A gantry loader's carriage needs its left side closed against mist and hands. Sizes are y to the rear from the beam's axis and z from the beam's top.

- Front neighbour: a folded shell whose edge ends at y = -400, from z = -190 to 286. The two are welded together.
- Rear neighbour: a removable hood that ends at y = 220, with M5 nuts at (-20, 272) and (190, 272).
- Behind the wall: a deck's rim with M5 threads at (-98, 42) and (170, 42).
- The saddle sticks out through this side, from y = -145 to -125 and up to z = 18. On its end, 30 mm outside this wall, sits a buffer of 50 mm diameter with its axis at y = -135, z = -103. Beam and cable chain pass behind it, also up to z = 18.
- A motor and valves inside, above the deck, give off heat. The cover's top is open in front of y = -50, over most of the motor.
- The edges are within reach of hands.
- One per carriage, 120 a year.

Everything it meets lies in one plane, so it stays flat: 1.5 mm DC01, laser cut, its edges brushed, then welded to the shell and painted with it.

The blank is 620 x 476 mm. A notch takes away all that lies behind y = -148 and below z = 23. That clears the saddle by 3 mm in front and 5 mm above, and lets the cover slide on from the front over the beam. What is left is a strip 252 mm wide in front, and a full-length band above.

The strip's edge runs straight at y = -148. The cover's other side has a round bay of 29 mm radius there, where a buffer passes through. Here the buffer stands outside the wall, and a bay would only widen the gap before the saddle from 3 to 19 mm, enough for a finger.

The weld holds the front edge, and four 5.5 mm holes tie the band to deck and hood, so the thin sheet needs no folds. The band has no vents: open slots 16 mm wide would let mist and fingers through, and the side must be closed to both. The warm air rises to the hood's roof and leaves by the cover's open top.

CAD program (build123d, mm):

```python
"""Cover side. Its x is the brief's y, and its y the brief's z; the outer face lies on z = 0."""

from build123d import *

CLEAR = {3: 3.4, 4: 4.5, 5: 5.5, 6: 6.6, 8: 9, 10: 11, 16: 17.5}  # ISO 273, medium
CORNER = 10
SHEET = 1.5
BRACKET_T = 5
COVER_Y = (-450, 220)
COVER_TOP = 286
COVER_LOW = -190
COVER_RETURN = 50
COVER_NOTCH_Y = -148
ROOF_SCREW_Y = (-20, 190)
ROOF_SCREW_Z = 272
DECK_Z = 18
DECK_SCREW_Z = 42
COVER_SCREW_Y = (-98, 170)
DECK_TOP = DECK_Z + BRACKET_T


def span(x0, x1, y0, y1, r=0, mode=Mode.ADD):
    """A rectangle between its edges."""
    with Locations(((x0 + x1) / 2, (y0 + y1) / 2)):
        if r:
            RectangleRounded(x1 - x0, y1 - y0, r, mode=mode)
        else:
            Rectangle(x1 - x0, y1 - y0, mode=mode)


with BuildPart() as side:
    with BuildSketch():
        span(COVER_Y[0] + COVER_RETURN, COVER_Y[1], COVER_LOW, COVER_TOP)
        span(COVER_NOTCH_Y, COVER_Y[1] + CORNER, COVER_LOW - CORNER, DECK_TOP, 2, Mode.SUBTRACT)  # the notch over the saddle and the beam
        with Locations(*[(y, DECK_SCREW_Z) for y in COVER_SCREW_Y], *[(y, ROOF_SCREW_Z) for y in ROOF_SCREW_Y]):
            Circle(CLEAR[5] / 2, mode=Mode.SUBTRACT)
    extrude(amount=SHEET)

result = side.part
```
